We need the lower half of the dry housing in a pool cleaner that works 2.5 m down (0.25 bar). x runs forward and y sideways from the product's middle, z up from the pool floor, in mm.

- A cover closes it at z 150.
- Two gear motors lie across it at x 132.6, z 91.1, faces at y ±112.8: body 36 and 96.5 long, but 35.8 across over its rear 57, centring boss 22, M3 holes on a 28 circle, 8 mm shafts pointing out. Each shaft needs an 8 x 16 x 7 seal. Outside, a bush with a 20.3 bore grips the housing round each seal and carries its front.
- A battery 72 x 130 x 38 lies flat at x 61.
- Three M10 fittings face forward at z 122, y -40, 40 and 80.
- Two posts at (22, ±60) support it at z 53.
- A roller housing of radius 49 about x 189.7, z 42.8 must stay clear.

It should hold little air, since the robot has to sink. 20,000 a year.

Glass-filled PBT is stiff and takes up little water, so the seal bores keep their size. It is injection moulded, with side cores for the shaft seats and the fittings.

Walls are 3.2 mm. The floor, about 129 x 174 mm, sees about 0.43 x 0.025 x 129² / 3.2² = 17 MPa at depth.

The lower front edge is cut off by 21 mm; a square corner would stand inside the roller housing. Behind x 107 the sides draw in to y ±87, which removes air beside the battery.

Each motor bears on three pads that also centre its boss, and a saddle carries its tail. The seal sits on a shoulder in a 20.4 mm boss, which the bush grips. Screw holes have recesses for O-rings.

A flange 14.5 mm wide carries a gasket groove 3.8 x 2.4 mm, with 22 screw bosses outside it, about 40 mm apart at most. Low ribs cradle the battery, beside two bosses for its clamp.

The model, in CadQuery:

```python
"""Motor box."""

import cadquery as cq
from math import cos, pi, radians, sin, tan

LENGTH = 488
LEFT, RIGHT = 1, -1
SIDES = (LEFT, RIGHT)
PILOT = {2.9: 2.3, 3.5: 2.8, 4.2: 3.4}
CLEAR = {2.9: 3.2, 3: 3.2, 3.5: 3.9, 4.2: 4.6}
BOSS = {2.9: 6.2, 3.5: 7.4, 4.2: 8.6}
CLEAT_PITCH = 16.4
CLEAT_H = 4
BELT = 3
TOOTH_PITCH = CLEAT_PITCH / 2
BIG_RIBS = 52
BIG_R = BIG_RIBS * TOOTH_PITCH / (2 * pi)
BIG_Z = BIG_R + BELT / 2 + CLEAT_H
BIG_X = LENGTH / 2 - BIG_Z
MODULE = 2
RING_TEETH, PINION_TEETH = 54, 12
PINION_ANGLE = 155
PINION_R = MODULE * (RING_TEETH - PINION_TEETH) / 2
PINION_AT = (PINION_R * cos(radians(PINION_ANGLE)), PINION_R * sin(radians(PINION_ANGLE)))
MOTOR_X, MOTOR_Z = BIG_X + PINION_AT[0], BIG_Z + PINION_AT[1]
BOX_X0, BOX_X1, BOX_HALF, BOX_REAR_R, BOX_FRONT_R, BOX_WALL = 12, 162, 120, 26, 9, 3.2
BOX_Z = 66
FLANGE_TOP = 150
BOX_FLANGE = 14.5
BOX_CHAMFER = 21  # clears the roller well
WAIST_X, WAIST_HALF, WAIST_Z = 107, 87, 143  # the box holds so little air that the robot sinks by about 0.2 kg
GROOVE_W = 3.8
GROOVE_D = 2.4
BOX_SCREW_OUT = 8.5
BOX_SCREWS = [(x, s * y) for s in SIDES for x, y in (
    *[(x, y) for x in (BOX_X0 - BOX_SCREW_OUT, BOX_X1 + BOX_SCREW_OUT) for y in (20, 60)], (4.2, 100), (BOX_X1 + BOX_SCREW_OUT, 100),
    (30, 127.5), *[(x, BOX_HALF + BOX_SCREW_OUT) for x in (52, 85, 118, 150)])]
BOX_FEET, BOX_FOOT_Z = [(22, s * 60) for s in SIDES], 53  # its front hangs in the pinions' bushes
PORT_YS, PROBE_Y, PORT_Z = (-40, 40), 80, 122
MOTOR_Y = 112.8
MOTOR_D = 36
MOTOR_PCD = 28
MOTOR_PAD = 5.8
MOTOR_BOSS = 22
SPIGOT_H = 3
SEAL_D, SEAL_W, SEAL_Z, SEAL_STOP_D, SEAL_BOSS_D = 16, 7, 4.2, 12, 20.4  # the seal lies on a shoulder so far from the motor's face
SEAL_TOP = SEAL_Z + SEAL_W + 0.6
O_RING_SEAT, O_RING_DEPTH = 5.5, 0.75  # squeezes an O-ring 3 x 1 by 25 % under each motor screw's flange
SADDLE_Y = 30  # under the drive motors' tails
PACK_X = 61
PACK_L = 72
PACK_W = 130
CLAMP_Y = 75
CLAMP_Z = 81


def rounded(z, x0, x1, half, rear_r, front_r=None, grow=0.0, y=0.0):
    """A rectangle with round corners, at height z."""
    front, rear = (front_r or rear_r) + grow, rear_r + grow
    x0, x1, half = x0 - grow, x1 + grow, half + grow
    f, r = (radius * (1 - cos(pi / 4)) for radius in (front, rear))
    return (
        cq.Workplane("XY", origin=(0, y, z))
        .moveTo(x1 - front, -half)
        .threePointArc((x1 - f, -half + f), (x1, -half + front))
        .lineTo(x1, half - front)
        .threePointArc((x1 - f, half - f), (x1 - front, half))
        .lineTo(x0 + rear, half)
        .threePointArc((x0 + r, half - r), (x0, half - rear))
        .lineTo(x0, -half + rear)
        .threePointArc((x0 + r, -half + r), (x0 + rear, -half))
        .close()
        .val()
    )


def stack(*outlines):
    """A solid with straight flanks between two outlines."""
    return cq.Workplane(cq.Solid.makeLoft(list(outlines), True))


def tray(z0, z1, *outline, grow=0.0, draft=1.0, y=0.0):
    """A round-cornered block with that outline at z1, which draft makes larger toward z0."""
    return stack(rounded(z0, *outline, grow=grow + abs(z1 - z0) * tan(radians(draft)), y=y), rounded(z1, *outline, grow=grow, y=y))


def block(x0, x1, y0, y1, z0, z1, draft=0.0):
    """A rib or pad with these sizes at z1, which draft makes larger toward z0."""
    length, width, g = abs(x1 - x0), abs(y1 - y0), abs(z1 - z0) * tan(radians(draft))
    base = cq.Workplane("XY", origin=((x0 + x1) / 2, (y0 + y1) / 2, z0)).rect(length + 2 * g, width + 2 * g)
    if not draft:
        return base.extrude(z1 - z0)
    return base.workplane(offset=z1 - z0).rect(length, width).loft(ruled=True)


def post(x, y, z0, z1, d, draft=0.7, on=cq.Plane.named("XY")):
    """A boss or core pin of diameter d at z1, which draft makes larger toward z0; with a negative draft, d holds at z0."""
    root, way = on.toWorldCoords((x, y, z0)), on.zDir * (1 if z1 > z0 else -1)
    h = abs(z1 - z0)
    taper = h * tan(radians(draft))
    if not draft:
        return cq.Workplane(cq.Solid.makeCylinder(d / 2, h, root, way))
    return cq.Workplane(cq.Solid.makeCone(d / 2 + max(taper, 0), d / 2 + min(taper, 0), h, root, way))


def hole(x, y, z0, z1, d, on=cq.Plane.named("XY")):
    return post(x, y, z0, z1, d, 0, on)


def pilot(x, y, mouth, floor, size):
    """The cored hole for a thread-forming screw, with its lead-in."""
    way = 1 if floor > mouth else -1
    return post(x, y, mouth, floor, PILOT[size], -0.6).union(post(x, y, mouth - way, mouth + way * 0.5, PILOT[size] - 0.1, 35))


def motor_face(side):
    """The plane of a drive motor's face, centred on its shaft, whose z is the distance out to that side."""
    return cq.Plane(origin=(MOTOR_X, side * MOTOR_Y, MOTOR_Z), xDir=(1, 0, 0), normal=(0, side, 0))


BOX_LINE = (BOX_X0, BOX_X1, BOX_HALF, BOX_REAR_R, BOX_FRONT_R)
# a drive motor is held by three: over its boss the mould's core must pass
DRIVE_HOLES = [(MOTOR_PCD / 2, 0), (-MOTOR_PCD / 2, 0), (0, -MOTOR_PCD / 2)]
PORT_X = BOX_X1 - (FLANGE_TOP - PORT_Z) * tan(radians(1))


def box_outline(z, grow=0.0):
    return rounded(z, *BOX_LINE, grow=grow)


def box_body(wall=0.0):
    """The sealed box under its flange, or the room in it."""
    floor, corner = BOX_Z + wall, BOX_X1 - BOX_CHAMFER - wall * 0.41
    body = stack(*[box_outline(z, -wall - (FLANGE_TOP - z) * tan(radians(1))) for z in (floor, FLANGE_TOP)])
    body = body.cut(
        cq.Workplane("XZ")
        .polyline([(corner - 5, floor - 5), (corner + 40, floor - 5), (corner + 40, floor + 40)])
        .close()
        .extrude(200, both=True)
    )
    for s in SIDES:
        body = body.cut(tray(BOX_Z - 1, WAIST_Z + wall, -50, WAIST_X, 50, 6, grow=wall, y=s * (WAIST_HALF + 50)))
    return body


def seal_seat(on):
    """The bore for a shaft seal, with its shoulder and lead-in; z is measured from the motor's face."""
    return (
        hole(0, 0, SPIGOT_H - 0.5, SEAL_Z, SEAL_STOP_D, on)
        .union(hole(0, 0, SEAL_Z, SEAL_TOP, SEAL_D, on))
        .union(post(0, 0, SEAL_TOP + 0.4, SEAL_TOP - 0.8, SEAL_D, 30, on))
    )


def screw_seat(x, y, out, on):
    """The hole for a motor screw, the recess for its O-ring and the way in for its head, measured likewise."""
    return (
        hole(x, y, 0, MOTOR_PAD, CLEAR[3], on)
        .union(hole(x, y, MOTOR_PAD - O_RING_DEPTH, MOTOR_PAD, O_RING_SEAT, on))
        .union(hole(x, y, MOTOR_PAD, out - MOTOR_Y, 7.2, on))
    )


floor, under = BOX_Z + BOX_WALL, FLANGE_TOP - 4.4

box = box_body().union(stack(box_outline(under, BOX_FLANGE - 0.1), box_outline(FLANGE_TOP, BOX_FLANGE)))
for x, y in BOX_SCREWS:
    box = box.union(post(x, y, under + 1, FLANGE_TOP - 12, BOSS[3.5]))
for x, y in BOX_FEET:
    box = box.union(post(x, y, BOX_Z + 1, BOX_FOOT_Z, BOSS[4.2] - 0.6))

room = box_body(BOX_WALL)
half = MOTOR_PCD / 2 - MOTOR_BOSS / 2 - 0.05  # three pads carry a drive motor's face and centre its boss
for s in SIDES:
    for x, z in DRIVE_HOLES:
        room = room.cut(block(MOTOR_X + x - half, MOTOR_X + x + half, s * MOTOR_Y, s * BOX_HALF, BOX_Z, MOTOR_Z + z + half))
    saddle = block(MOTOR_X - 13, MOTOR_X + 14, s * SADDLE_Y - 1, s * SADDLE_Y + 1, BOX_Z, MOTOR_Z - 11, 1)
    room = room.cut(saddle.cut(hole(0, 0, -MOTOR_Y, 60 - MOTOR_Y, MOTOR_D - 0.1, motor_face(s))))
box = box.cut(room)

groove = stack(*[box_outline(z, GROOVE_W / 2 + 0.5) for z in (FLANGE_TOP - GROOVE_D, FLANGE_TOP)])
box = box.cut(groove.cut(stack(*[box_outline(z, 0.5 - GROOVE_W / 2) for z in (under, FLANGE_TOP + 1)])))

for s in SIDES:  # seats of the drive motors and their seals
    face = motor_face(s)
    box = box.union(post(0, 0, SEAL_Z, SEAL_TOP, SEAL_BOSS_D, 1, face)).cut(seal_seat(face))
    for x, z in DRIVE_HOLES:
        box = box.cut(screw_seat(x, -s * z, BOX_HALF + 9, face))
    # the battery's cradle and the bosses of its clamp
    box = box.union(post(PACK_X, s * CLAMP_Y, floor - 1, CLAMP_Z, BOSS[3.5]))
    box = box.cut(pilot(PACK_X, s * CLAMP_Y, CLAMP_Z, floor, 3.5))
    for k in SIDES:
        box = box.union(block(PACK_X + k * (PACK_L / 2 + 0.5), PACK_X + k * (PACK_L / 2 + 2.2), s * 20, s * 60, floor - 1, floor + 8, 1))
    box = box.union(block(PACK_X - 25, PACK_X + 25, s * (PACK_W / 2 + 0.5), s * (PACK_W / 2 + 2.2), floor - 1, floor + 8, 1))

for x, y in BOX_SCREWS:
    box = box.cut(pilot(x, y, FLANGE_TOP, FLANGE_TOP - 12, 3.5))
for x, y in BOX_FEET:
    box = box.cut(pilot(x, y, BOX_FOOT_Z, BOX_Z, 4.2))

# for two M8 panel sockets and the water sensor, all with an M10 thread
for y in (*PORT_YS, PROBE_Y):
    box = box.cut(hole(y, PORT_Z, PORT_X - BOX_WALL - 0.5, BOX_X1, 10.2, cq.Plane.named("YZ")))

result = box
```
